Elastic cords hold a golf bag in a metal cradle. On each of the cradle's two wings, this part anchors both ends of one cord. Use the wing's underside as z = 0, x outward from its bend, and y across it from the middle.

- The wing is 4 mm thick, 94 mm long, 40 mm wide at the bend and 46 mm near its end.
- It has 4.1 mm holes at (66, 12), (66, -12) and (84, 0), and an oval hole 26 × 11 mm centred at x 22 that should not stay open. A slit 18 × 4 mm runs across it, centred at x 75.
- Cord: 5 mm diameter. Its ends arrive from the outer edge at y ±9, just below the wing.
- Each end is pulled outward with up to about 45 N, when the bag leans on one cord on a side slope.
- The part stays under the wing and does not show past its edges.
- Rain, mud, frost.
- 6,000 a year.

The wing itself can be half of the clamp. The clip is a 3 mm plate beneath it, with two channels that are open at the top until the wing closes them. The wing's slit reaches only 1 mm over their inner ends, short of the ribs.

Each channel is about 5.3 mm wide and 5.2 mm deep, so the cord lies in it easily. Two ribs rise 2 mm from its floor and leave 3.2 mm for the 5 mm cord. When the clip is riveted up, they bite into it, which is meant to save a knot. That they hold 45 N is not shown yet. By friction alone, at 0.3 above and below, they would have to squeeze each end with 45 / (2 × 0.3) = 75 N, and a stretched cord gets thinner. Only 1.4 mm of channel lies behind the inner rib, so there is hardly any cord end in reserve. Pull wet cord ends in the first clips, with well over 45 N, before the clip is released; if they slip, the ribs must be higher.

Three rivets use the wing's holes. One lies between the channels, close to the pull, and two lie just behind them.

A low oval, 25.4 × 10.4 mm, fills the wing's opening and helps to place the clip. Unfilled PA6 is tough enough for the ribs and for knocks. The clip is moulded, parted through the middle of the channels.

The part in CadQuery (millimetres):

```python
"""Cord clip. Lies under a wing: ribs in its two channels bite into the ends of the bag cord, and its oval fills the wing's slot."""

import cadquery as cq

SIDES = (1, -1)
WALL = 3
RIVET_HOLE = 4.1
WING_L = 94
WING_RIVETS, WING_SLOT = [(66, 12), (66, -12), (84, 0)], (22, 26, 11)
CORD_D, CORD_Y, CORD_FROM = 5, 9, 76

plate = (
    cq.Sketch()
    .polygon([(6, -9), (WING_L - 2, -21), (WING_L - 2, 21), (6, 9), (6, -9)])
    .vertices("<X")
    .fillet(6)
    .reset()
    .vertices(">X")
    .fillet(14)
    .reset()
)
groove = (
    cq.Sketch()
    .polygon([(-2.7, 0), (-2.6, -5.2), (2.6, -5.2), (2.7, 0), (-2.7, 0)])
    .vertices("<Y")
    .fillet(2.5)
    .reset()
)

clip = cq.Workplane("XY").placeSketch(plate).extrude(-WALL)
clip = clip.union(
    cq.Workplane("XY")
    .center(WING_SLOT[0], 0)
    .slot2D(WING_SLOT[1] - 0.6, WING_SLOT[2] - 0.6)
    .extrude(1.4)
)

hump_from, hump_r = CORD_FROM - 2.4, CORD_D / 2 + 2.2
for side in SIDES:
    hump = (
        cq.Workplane("XY", origin=(0, side * CORD_Y, -WALL + 0.4))
        .moveTo(hump_from, 0)
        .lineTo(hump_from, hump_r - 2)
        .tangentArcPoint((hump_from + 2, hump_r), relative=False)
        .lineTo(WING_L - 4, hump_r)
        .lineTo(WING_L - 4, 0)
        .close()
        .revolve(180, (0, 0, 0), (-1, 0, 0))
    )
    channel = (
        cq.Workplane("YZ", origin=(CORD_FROM, side * CORD_Y, 0))
        .placeSketch(groove)
        .extrude(WING_L)
    )
    clip = clip.union(hump).cut(channel)
    for x in (CORD_FROM + 2.5, CORD_FROM + 6):
        rib = (
            cq.Workplane("XZ", origin=(x, side * CORD_Y, 0))
            .polyline([(-1.1, -5.4), (1.1, -5.4), (0.4, -3.2), (-0.4, -3.2)])
            .close()
            .extrude(2.9, both=True)
        )
        clip = clip.union(rib)

clip = clip.cut(
    cq.Workplane("XY").pushPoints(WING_RIVETS).circle(RIVET_HOLE / 2).extrude(-WALL)
)

result = clip
```
